We need 300 of these a year: the small gear on a servo motor that turns a robot's base. All heights are from the motor's flange face.

- Motor shaft: 19 mm, with a shoulder at 4 mm and its tip at 35. It has a 6 mm key that stands 2.5 mm proud, and an M6 thread in the end.
- An end washer, 25 mm across, holds the gear on.
- Mating wheel: 84 teeth, module 1.25, 20 degrees, centre 70 mm away, teeth from 21 to 35 mm. The wheel turns at a third of the motor's speed.
- The gear sits in a 42 mm bore that is open toward the wheel.
- Torque 3 N m peak, 1.2 continuous, at up to 2,430 rpm, reversing, in grease.

A third of 84 gives 28 teeth and a tip diameter of 37.5 mm, which clears the 42 mm bore by 2.25 mm.

At peak the tooth force is 3 / 0.0175 = 171 N, and root bending is about 171 / (14 x 1.25 x 0.35) = 28 MPa. Strength is no issue, but fast reversing contact wears soft teeth. The gear is therefore 16MnCr5, hobbed and case hardened, with its bore ground afterwards so that it runs true on the shaft.

The teeth are 16 mm wide, from 20 to 36 mm, and overlap the wheel by 1 mm on each side. A 30 mm hub carries the gear down to the shaft's shoulder. Its top stands 1 mm past the shaft's tip, so the washer clamps the gear and not the shaft. Above the keyway 2.7 mm of hub remains. Each tooth is thinned by 0.06 mm for backlash.

CAD program (build123d, mm):

```python
"""Pinion."""

import math
from typing import NamedTuple
from build123d import *

LEAD = 0.5  # lead-in chamfer
CLEAR = {2.5: 2.9, 3: 3.4, 4: 4.5, 5: 5.5, 6: 6.6, 8: 9, 12: 13.5}
KEY_RISE = {2: 0.8, 3: 1.2, 4: 1.5, 5: 2, 6: 2.5}  # DIN 6885 keys, over the shaft
COUNTERBORE = {3: 6, 4: 8, 5: 10, 6: 11, 8: 14, 12: 22}
SINK = 2.24  # ISO 10642 head, in diameters
UP = (Align.CENTER, Align.CENTER, Align.MIN)


def face(way, at=0, centre=(0, 0, 0)):
    """The plane at that coordinate which looks along way ("+X" to "-Z"). Its y is up, unless it lies level."""
    axis, sign = "XYZ".index(way[1]), 1 if way[0] == "+" else -1
    origin = [at if k == axis else c for k, c in enumerate(centre)]
    return Plane(origin, x_dir=[(0, sign, 0), (-sign, 0, 0), (sign, 0, 0)][axis], z_dir=[sign * (k == axis) for k in range(3)])


def polar(r, degrees):
    return r * math.cos(math.radians(degrees)), r * math.sin(math.radians(degrees))


def circle(pcd, count, start=0):
    return [polar(pcd / 2, start + 360 * k / count) for k in range(count)]


def on(plane, points):
    return [plane.location * Pos(x, y) for x, y in points]


def outline(points, plane=Plane.XY):
    """A sketch through (x, y) or (x, y, corner radius)."""
    with BuildSketch(plane) as sketch:
        with BuildLine():
            Polyline([p[:2] for p in points], close=True)
        make_face()
        for x, y, r in [p for p in points if len(p) > 2 and p[2]]:
            fillet(sketch.vertices().sort_by_distance((x, y, 0))[0], r)
    return sketch.sketch


def broken(rows):
    """(diameter, z) rows as (radius, z) points; a third number chamfers that corner."""
    points, out = [Vector(r[0] / 2, r[1]) for r in rows], []
    for k, row in enumerate(rows):
        sides = [points[k - 1], points[(k + 1) % len(rows)]] if len(row) > 2 else []
        out += [points[k] + (p - points[k]).normalized() * row[2] for p in sides] or [points[k]]
    return [(round(p.X, 4), round(p.Y, 4)) for p in out]


def turn(rows, plane=Plane.XY, mode=Mode.ADD):
    """Revolves the (diameter, z) rows about the plane's normal."""
    revolve(outline(broken(rows), Plane(plane.origin, x_dir=plane.x_dir, z_dir=-plane.y_dir)), Axis(plane.origin, plane.z_dir), mode=mode)


def disc(plane, d, z0, z1, mode=Mode.ADD):
    with Locations(plane.offset(min(z0, z1))):
        Cylinder(d / 2, abs(z1 - z0), align=UP, mode=mode)


def block(x0, x1, y0, y1, z0, z1, mode=Mode.ADD):
    with Locations(((x0 + x1) / 2, (y0 + y1) / 2, (z0 + z1) / 2)):
        Box(abs(x1 - x0), abs(y1 - y0), abs(z1 - z0), mode=mode)


class Holes(NamedTuple):
    """A pattern of holes. Each place lies on the face and looks out of it."""
    name: str
    places: list
    d: float
    depth: float
    pitch: float = 0  # tapped
    through: bool = False
    bore: tuple = ()  # counterbore: diameter, depth
    cone: float = 0  # countersink's diameter
    reamed: bool = False
    bored_on: float = 0  # a port whose tap drill runs on to this depth

    @property
    def drilled(self):
        return self.bored_on or (self.depth if self.through or not self.pitch else self.depth + 2 * self.pitch)

    def seats(self, lift=0):
        """Where the heads bear: lift above the face, or on the counterbore's floor."""
        return [p * Pos(0, 0, lift - (self.bore[1] if self.bore else 0)) for p in self.places]

    def threads(self):
        return [{"male": False, "d": self.d, "pitch": self.pitch, "from": list(p.position), "to": list((p * Pos(0, 0, -self.depth)).position)} for p in self.places]


def clear(name, places, m, depth, sunk=0, cone=False):
    return Holes(name, places, CLEAR[m], depth, through=True, bore=(COUNTERBORE[m], sunk) if sunk else (), cone=SINK * m if cone else 0)


class Servo(NamedTuple):
    """AC servo with brake and absolute encoder. The flange lies on z = 0, the shaft points up, the plugs lie at -y."""
    frame: float
    length: float
    cap: float  # encoder and brake cap
    pilot: float
    pcd: float
    screw: int
    flange: float
    shaft: float
    reach: float
    key: int
    end_screw: int
    plugs: tuple  # power and encoder, from the back

    @property
    def bolts(self):
        return circle(self.pcd, 4, 45)

    @property
    def seal(self):
        return self.pilot + 4

    @property
    def cap_holes(self):
        """A motor over 160 mm long has its cap held by four screws, whose heads show in its corners; a shorter one has none."""
        return clear("cap screws", on(face("-Z", -self.length), circle(0.9 * self.frame, 4, 45) * (self.length > 160)), 3, self.cap, sunk=self.cap / 2)._replace(bore=(8, self.cap / 2))

    @property
    def plug(self):
        return (16, 18, 11) if self.frame > 40 else (12, 14, 8)


J1_MOTOR = Servo(80, 150, 28, 70, 90, 6, 8, 19, 35, 6, 6, (45, 16))
MOTOR_SHOULDER = 4


def keyed_bore(d, key, z0, z1):
    disc(Plane.XY, d, z0, z1, Mode.SUBTRACT)
    block(0, d / 2 + KEY_RISE[key] + 0.3, -key / 2, key / 2, z0, z1, Mode.SUBTRACT)


MODULE = 1.25
PINION_TEETH = 28
PRESSURE = 20
BACKLASH = 0.06


def gear_outline(teeth):
    """Involute teeth, the first on +x."""
    pitch = MODULE * teeth / 2
    base, root, tip = pitch * math.cos(math.radians(PRESSURE)), pitch - 1.25 * MODULE, pitch + MODULE
    involute = lambda r: math.degrees(math.tan(a := math.acos(min(base / r, 1))) - a)
    half = lambda r: 90 / teeth - math.degrees(BACKLASH / 2 / pitch) + involute(pitch) - involute(r)
    radii = [root + (tip - root) * k / 4 for k in range(5)]
    with BuildSketch() as sketch:
        with BuildLine():
            for k in range(teeth):
                at = 360 * k / teeth
                rising, falling = [polar(r, at - half(r)) for r in radii], [polar(r, at + half(r)) for r in radii[::-1]]
                Spline(rising)
                Line(rising[-1], falling[0])
                Spline(falling)
                Line(falling[-1], polar(root, at + 360 / teeth - half(root)))
        make_face()
    return sketch.sketch


PINION_WIDE, PINION_Z, PINION_HUB = 16, 20, 30  # origin under the teeth, PINION_Z over the motor's face
PINION_ROWS = [(J1_MOTOR.shaft, MOTOR_SHOULDER - PINION_Z, LEAD), (PINION_HUB, MOTOR_SHOULDER - PINION_Z, LEAD), (PINION_HUB, 0), (MODULE * (PINION_TEETH + 2), 0),
               (MODULE * (PINION_TEETH + 2), PINION_WIDE), (J1_MOTOR.shaft, PINION_WIDE, LEAD)]


def cut_teeth(teeth, wide):
    with BuildSketch() as gaps:
        Circle(MODULE * (teeth + 4) / 2)
        add(gear_outline(teeth), mode=Mode.SUBTRACT)
    extrude(gaps.sketch, wide, mode=Mode.SUBTRACT)


with BuildPart() as pinion:
    turn(PINION_ROWS)
    cut_teeth(PINION_TEETH, PINION_WIDE)
    keyed_bore(J1_MOTOR.shaft, J1_MOTOR.key, -PINION_Z, PINION_WIDE)

result = pinion.part
```
